Four of these go into each palletizing robot, 1,200 a year, one at each end of its two levelling links. Each sits on a Ø25 pin between a machined casting face, in most places aluminium, and the inner ring of a 25 × 47 mm ball bearing. The ring starts 4 mm from the face. The link itself starts 1.5 mm from the face, and its eye is Ø41 there. A screw clamps the stack with 35 kN. At two of the four faces the pin's hole has a 1 mm chamfer. Link and outer ring swing, and must not rub.

The two ends want opposite things: a wide foot for soft aluminium, and a narrow top that touches only the bearing's inner ring. So it is a stepped ring, 4 mm high in all.

The foot is 39 mm across and 3 mm high, with 1 mm to spare all round inside the link's eye. Less the chamfers it bears on about 585 mm², so 35 kN comes to 60 MPa, which cast aluminium stands. The top is 31 mm across and 1 mm high and clears the outer ring and seal. Steel on steel there sees about 190 MPa. The bore is 25.2 mm, so it slips over the pin. C45 turned from bar gives both faces in simple cuts, and the edges are broken only 0.3 mm to save bearing area.

The model, in CadQuery:

```python
"""Link spacer."""

import cadquery as cq

LINK_GAP = 1.5
LINK_SHOULDER = 2.5
EDGE = 0.3

# its foot spreads the screw's 35 kN to 60 MPa
result = (
    cq.Workplane("XY")
    .circle(39 / 2)
    .extrude(3)
    .edges("%CIRCLE")
    .chamfer(EDGE)
    .faces(">Z")
    .workplane()
    .circle(31 / 2)
    .extrude(LINK_GAP + LINK_SHOULDER - 3)
    .faces(">Z")
    .edges()
    .chamfer(EDGE)
    .faces(">Z")
    .workplane()
    .hole(25.2)
    .edges(cq.selectors.RadiusNthSelector(0))  # both ends of the bore
    .chamfer(EDGE)
)
```
